One cross beam joins the two hulls of a small catamaran at the rear and carries the equipment frame. One is needed a year.

All positions are from the boat's centreline.
- Each hull has a socket with a 30.5 mm square bore, from 262.5 to 537.5, closed at its outer end. The beam must butt there.
- An 8 mm locking pin passes fore and aft through socket and beam at 345.
- Two frame legs, 30 square, stand on the beam at 215. Each is held by an M8 × 40 screw from below, which needs 19 mm of thread in the leg.
- Side rails and a shelf are fixed to the front and top faces with M6 screws, at places that may change.
- Worst load: 211 N upward at 550, on one beam alone.
- Hulls slide off by hand. Wet, at times salty.

The sockets fix a 30 mm square bar, and the movable M6 fixings call for slots. T-slot profile in anodised 6063-T6 gives both, and needs only sawing and drilling.

It is 2 × 537.5 = 1,075 long. Both ends then touch the sockets' caps just when the 8.2 pin holes, at 345, line up.

Plain sawn ends would have sharp edges, which lie bare whenever a hull is off and can cut hands and scrape the sockets. So the edges of both ends are broken by 0.3 after sawing. The length stays 1,075, and the end faces still butt on the caps.

The leg screws pass through 8.5 holes with 14 mm counterbores, 9 deep. This sinks the heads inside the profile and leaves 21 mm of grip, so a 40 mm screw reaches the required 19 mm into the leg.

Those holes are also the weakest place. The load gives 211 × 0.335 = 71 N m there, on a remaining section modulus of about 1,590 mm³: 45 MPa, about a quarter of the yield stress. The pin holes lie further out, where the moment is smaller, and run through the beam's mid-height.

The part in CadQuery (millimetres):

```python
"""Rear beam, drawn along z from its starboard end: the boat's centreline is at z = 537.5. x points forward and y down."""

import cadquery as cq

PORT, STARBOARD = 1, -1
HULL_X = 400
DEBURR = 0.3
REAR_SLEEVE_L = 275
PIN_HOLE = 8.2
PIN_OFFSET = 55
PROFILE, PROFILE_R, CORE_D, VOID_D, VOID_AT = 30, 2, 6.8, 4.2, 11.6  # 30 x 30 T-slot profile, slot 8
SLOT_W, SLOT_ROOM, SLOT_LIP, SLOT_DEPTH, SLOT_FLOOR = 8.2, 16.5, 2.2, 9, 8.5
HALF = PROFILE / 2
BOLT_HOLE = 8.5
BOLT_BORE = 14
LEG_X = 215

length = 2 * HULL_X + REAR_SLEEVE_L
bolts = [length / 2 + s * LEG_X for s in (PORT, STARBOARD)]
pins = [length / 2 + s * (HULL_X - PIN_OFFSET) for s in (PORT, STARBOARD)]

# T-slot profile
floor, shoulder = HALF - SLOT_DEPTH, HALF - SLOT_DEPTH + (SLOT_ROOM - SLOT_FLOOR) / 2
flank = [
    (floor, SLOT_FLOOR / 2),
    (shoulder, SLOT_ROOM / 2),
    (HALF - SLOT_LIP, SLOT_ROOM / 2),
    (HALF - SLOT_LIP, SLOT_W / 2),
    (HALF, SLOT_W / 2),
]
slot = cq.Workplane("XY").polyline([(x, -y) for x, y in flank] + flank[::-1]).close().extrude(length)
voids = cq.Workplane("XY").rarray(2 * VOID_AT, 2 * VOID_AT, 2, 2).circle(VOID_D / 2).extrude(length)
core = cq.Workplane("XY").circle(CORE_D / 2).extrude(length)

bar = cq.Workplane("XY").rect(PROFILE, PROFILE).extrude(length).edges("|Z").fillet(PROFILE_R)
for angle in (0, 90, 180, 270):
    bar = bar.cut(slot.rotate((0, 0, 0), (0, 0, 1), angle))
bar = bar.cut(voids).cut(core)

# bare whenever a hull is off, so both ends are deburred
bar = bar.faces("<Z or >Z").edges().chamfer(DEBURR)

# bolt holes, bored from the +y side
bolt_side = cq.Workplane(cq.Plane(origin=(0, HALF, 0), xDir=(1, 0, 0), normal=(0, 1, 0)))
bar = (
    bar.copyWorkplane(bolt_side)
    .pushPoints([(0, -z) for z in bolts])
    .cboreHole(BOLT_HOLE, BOLT_BORE, SLOT_DEPTH, PROFILE)
)

# pin holes, from slot to slot: the slots themselves clear the pins
pin_holes = (
    cq.Workplane("YZ")
    .pushPoints([(0, z) for z in pins])
    .circle(PIN_HOLE / 2)
    .extrude(SLOT_DEPTH, both=True)
)

result = bar.cut(pin_holes)
```
